Running on a fixed 1.5 mm steel pin, this reduction gear passes a servo's torque to its output, 0.33 N m at stall. It is driven at z = -0.35 to 1.85 by an 11-tooth pinion (module 0.2, shift +0.3) 5.7 mm to one side, and drives a 33-tooth gear (module 0.3, shift -0.3) 6.75 mm to the other, which spans z = 1.8 to 4.5 and puts 164 N on the teeth; that gear's shaft, 1.76 mm in radius, passes down beside the wheel. Thrust faces lie at z = -0.05 and 4.65, everything is greased, and 10,000 a year are needed.

The centre distances settle the teeth: 46 of module 0.2 for the wheel and 12 of module 0.3 for the pinion. The pinion is the loaded end. With a form factor of about 0.32, 164 / (2.7 x 0.3 x 0.32) gives 630 MPa at its roots, so I use 420 stainless and harden it.

Wheel and pinion are metal injection moulded together. Cut separately, they would need a press joint good for 0.33 N m on a part this small. The bore, 1.51 mm, is broached before hardening and gauged after it. The pinion keeps 0.76 mm of steel between bore and roots.

The wheel is 1.55 mm thick and 9.48 mm over its tips, which clears the passing shaft by about 0.25 mm. Overall length is 4.55 mm, so 0.1 mm of end play remains above it. A ring recess 0.3 mm deep in the underside keeps the gate's mark from standing proud.

The part in CadQuery (millimetres):

```python
"""Third gear. A wheel under a coarse pinion; it runs on a fixed pin, and z = 0 is the wheel's underside."""

import math
import cadquery as cq

PIN_PLAY = 0.01
LEAD_IN = 0.3
FINE, COARSE = 0.2, 0.3  # modules
SHIFT, ROOT_FILLET = 0.3, 0.38  # in modules; the pinions gain the shift that the wheels lose, so the centres are standard
SLOW_BACKLASH = 0.02
THIRD_WHEEL_N = 46
THIRD_PINION_N = 12
THIRD_FACE = 1.55
THIRD_L = 4.55
WEB_R = 2.8
WEB_W = 1.2
THIRD_DISH = 0.3
PIN_D = 1.5


def polar(r, degrees):
    return r * math.cos(math.radians(degrees)), r * math.sin(math.radians(degrees))


def tip_d(module, teeth, shift):
    return module * (teeth + 2 + 2 * shift)


def gear_outline(module, teeth, shift, backlash, root_fillet=ROOT_FILLET, pressure=20):
    """Involute teeth 2.25 modules deep with filleted roots, the first one on +x. Each gear gives up half of its mesh's backlash."""
    angle, pitch_r, fillet_r = math.radians(pressure), module * teeth / 2, module * root_fillet
    base_r, root_r = pitch_r * math.cos(angle), pitch_r - module * (1.25 - shift)
    tip_r, foot_r = tip_d(module, teeth, shift) / 2, math.sqrt(root_r * (root_r + 2 * fillet_r))
    involute = lambda a: math.tan(a) - a
    at_base = (math.pi / 2 + 2 * shift * math.tan(angle) - backlash / 2 / module) / teeth + involute(angle)
    half = lambda r: math.degrees(at_base - involute(math.acos(min(base_r / r, 1))))
    start_r, step = max(base_r, foot_r), 360 / teeth
    mid_r = (start_r + tip_r) / 2
    at_root = half(foot_r) + math.degrees(math.asin(fillet_r / (root_r + fillet_r)))

    outline = cq.Workplane("XY").moveTo(*polar(root_r, -at_root))
    for mid in (k * step for k in range(teeth)):
        on_flank = lambda r, side: polar(r, mid + side * half(r))
        outline = outline.radiusArc(on_flank(foot_r, -1), fillet_r)
        if start_r > foot_r:
            outline = outline.lineTo(*on_flank(start_r, -1))
        outline = (
            outline.threePointArc(on_flank(mid_r, -1), on_flank(tip_r, -1))
            .threePointArc(polar(tip_r, mid), on_flank(tip_r, 1))
            .threePointArc(on_flank(mid_r, 1), on_flank(start_r, 1))
        )
        if start_r > foot_r:
            outline = outline.lineTo(*on_flank(foot_r, 1))
        outline = outline.radiusArc(polar(root_r, mid + at_root), fillet_r).threePointArc(
            polar(root_r, mid + step / 2), polar(root_r, mid + step - at_root)
        )
    return outline.close()


def dish(depth):
    """The ring that is cored out of the underside of a wheel that stands on z = 0."""
    inner, outer = WEB_R - WEB_W / 2, WEB_R + WEB_W / 2
    draft = depth / math.tan(math.radians(85))
    return (
        cq.Workplane("XZ")
        .polyline([(inner, 0), (outer, 0), (outer - draft, depth), (inner + draft, depth)])
        .close()
        .revolve(360, (0, 0, 0), (0, 1, 0))
    )


wheel = gear_outline(FINE, THIRD_WHEEL_N, -SHIFT, SLOW_BACKLASH).extrude(THIRD_FACE)
pinion = (
    gear_outline(COARSE, THIRD_PINION_N, SHIFT, SLOW_BACKLASH)
    .extrude(THIRD_L)
    .rotate((0, 0, 0), (0, 0, 1), 180 / THIRD_PINION_N)
)
bore = PIN_D + PIN_PLAY
lead_in = cq.Solid.makeCone(bore / 2 + LEAD_IN, bore / 2, LEAD_IN)

result = (
    wheel.union(pinion)
    .cut(dish(THIRD_DISH))
    .faces(">Z")
    .workplane(origin=(0, 0, 0))
    .hole(bore)
    .cut(cq.Workplane(obj=lead_in))
)
```
